This fixed cover fills a window in the belly of a hand-posed toy horse, whose ABS shell comes in two halves that meet along the middle of the window; 150,000 are needed a year. Measured from the cover's outermost point, at the window's centre, the window is 22.8 mm long and 27.0 mm wide, and behind it lies a rebate 26.0 by 29.6 mm whose ledge is arched across the width: 1.75 mm inward at the middle, 4.45 mm inward from 13.3 mm out to either side. A post crosses behind, so nothing may reach more than 5.85 mm inward; the cover should show a dark gap at each end without opening the belly, and meets no load but a child's thumb.

The cover has to look like a separate door and yet close the belly, so I make it in two steps. The visible panel is 20 by 26.6 mm. That leaves a 1.4 mm gap at each end and 0.2 mm at each side.

Behind it a flange 25.8 by 29.2 mm and 1.3 mm thick forms the floor of both gaps. It laps the wall by 1.5 mm at the ends and 1.1 mm at the sides. Panel and flange follow the ledge's arch of 2.7 mm, so the flange lies 0.05 mm off it all round, which is room for cement.

ABS, the shell's own material, lets solvent cement weld the two. A thumb pushes the flange off its ledge, so that bond carries the load. The back ends 5.8 mm inward, clear of the post. It is injection moulded and gated on the flange's back, where the mark is hidden.

CAD program (CadQuery, mm):

```python
"""Belly hatch. Drawn with its crown down and its length along x. A fixed cover: its flange is cemented behind the wall, and is the floor of the dark gap at each end."""

import cadquery as cq

HATCH_L = 20
HATCH_W = 26.6
HATCH_CROWN = 2.7
HATCH_GAP = 1.4
HATCH_LEDGE = 4.5
HATCH_TONGUE = 1.3
HATCH_LAP = 1.5
HATCH_FLANGE_L = HATCH_L + 2 * (HATCH_GAP + HATCH_LAP)

half, rim, back = HATCH_W / 2, HATCH_W / 2 + HATCH_TONGUE, HATCH_LEDGE + HATCH_TONGUE

flange = (
    cq.Workplane("YZ")
    .moveTo(-rim, HATCH_LEDGE)
    .lineTo(-half, HATCH_LEDGE)
    .threePointArc((0, HATCH_LEDGE - HATCH_CROWN), (half, HATCH_LEDGE))
    .lineTo(rim, HATCH_LEDGE)
    .lineTo(rim, back)
    .lineTo(half, back)
    .threePointArc((0, back - HATCH_CROWN), (-half, back))
    .lineTo(-rim, back)
    .close()
    .extrude(HATCH_FLANGE_L / 2, both=True)
)

cover = (
    cq.Workplane("YZ")
    .moveTo(-half, HATCH_CROWN)
    .threePointArc((0, 0), (half, HATCH_CROWN))
    .lineTo(half, HATCH_LEDGE)
    .threePointArc((0, HATCH_LEDGE - HATCH_CROWN), (-half, HATCH_LEDGE))
    .close()
    .extrude(HATCH_L / 2, both=True)
)

result = flange.union(cover)
```
